A block magnet, 20 × 22 × 10 mm and magnetised through its 10 mm, slides down to grip sheet and up to release it. This part leads its two poles down to a gripping face, and closes the air chamber at the bottom. Heights are from its foot.

- Magnet: 2.8 to 24.8 at grip, 25 higher at release. Its carrier is 10.4 thick and 24.1 wide, can stray 0.2 sideways, and can reach down to 0.8.
- Base plate: opening 30.08 round with flats 28.68 apart; above 7.8 it widens to 32.8.
- Chamber above 9.1: 28 round, roof at 23.8.
- Seal: O-ring 28.5 × 1.5, in a groove whose roof is at 10.2.
- Gripping face: bears on the foot, poles 11.2 apart.

Chamber pressure reaches 6 bar. When the magnet is up, almost no field may leave at the foot. Make 1,800 a year.

Two separate poles would need a sealed joint between them. One piece of soft S235 needs none, so I turn it from bar, mill the slot, grind the foot and nickel plate it.

The slot is 11.2 mm wide, 0.4 mm clear of the carrier on each side. Below, a 0.6 mm floor and 0.8 mm end walls join north to south. At grip they saturate and pass little flux. At release they short the stray field. Under 6 bar the floor sees about 0.6 × 11.2² / (2 × 0.6²) = 105 MPa, and the carrier stays 0.2 mm above it at its lowest.

The poles rise to 20.5 mm. They cover most of the magnet at grip and end 7.3 mm below it at release.

A flange, 32.6 × 1.2 mm, rests on the base at 7.8 and leaves 1.2 mm for the O-ring, a 20% squeeze. Air pressure presses it onto its seat. Flats 28.6 mm apart on the foot keep the slot in line.

The model, in build123d:

```python
"""Pole shoe. Soft steel that leads the magnet's flux down to the contact face, and closes the release chamber. z = 0 is its foot."""

from build123d import *

LIP_H = 3.1
WAIST_H = 6
BASE_H = LIP_H + WAIST_H
LEAD_IN = 0.3
POLE_GAP, SHOE_FLOOR, SHOE_WALL, SHOE_R, SHOE_FILLET = 11.2, 0.6, 0.8, 3.1, 0.5
SHOE_FOOT_D = 30
SHOE_FLATS = 28.6
SHOE_D, SHOE_H = 27.7, 20.5
SHOE_FLANGE_D = 32.6
SHOE_FLANGE_H = 1.2
SHOE_SEAT_H = 1.3
SHOE_FOOT_H = BASE_H - SHOE_SEAT_H  # so that it ends flush with the base
SHOE_RIM = SHOE_FOOT_H + SHOE_FLANGE_H


def flatted(d, x_size, y_size, radius=0):
    """A circle with two flats."""
    with BuildSketch() as outline:
        Circle(d / 2)
        Rectangle(x_size or 2 * d, y_size or 2 * d, mode=Mode.INTERSECT)
        if radius:
            fillet([v for v in outline.vertices() if abs(v.X) > 0.1 and abs(v.Y) > 0.1], radius)
    return outline.sketch


def shoe_pocket():
    """The room between the two poles, which the magnet's carrier enters."""
    with BuildSketch() as outline:
        RectangleRounded(SHOE_FLATS - 2 * SHOE_WALL, POLE_GAP, SHOE_R)
    return outline.sketch


standing = (Align.CENTER, Align.CENTER, Align.MIN)
with BuildPart() as shoe:
    with BuildSketch():
        add(flatted(SHOE_FOOT_D, SHOE_FLATS, 0))
    extrude(amount=SHOE_FOOT_H)
    chamfer(shoe.edges().group_by(Axis.Z)[0], LEAD_IN)
    with Locations((0, 0, SHOE_FOOT_H)):
        Cylinder(SHOE_FLANGE_D / 2, SHOE_FLANGE_H, align=standing)
    with BuildSketch(Plane.XY.offset(SHOE_FLOOR)):
        add(shoe_pocket())
    extrude(amount=SHOE_RIM, mode=Mode.SUBTRACT)
    fillet(shoe.edges(Select.LAST).group_by(Axis.Z)[0], SHOE_FILLET)
    with BuildSketch(Plane.XY.offset(SHOE_RIM)):
        Circle(SHOE_D / 2)
        Rectangle(SHOE_FLANGE_D, POLE_GAP, mode=Mode.SUBTRACT)
    extrude(amount=SHOE_H - SHOE_RIM)
    chamfer(shoe.edges().group_by(Axis.Z)[-1], LEAD_IN)

result = shoe.part
```
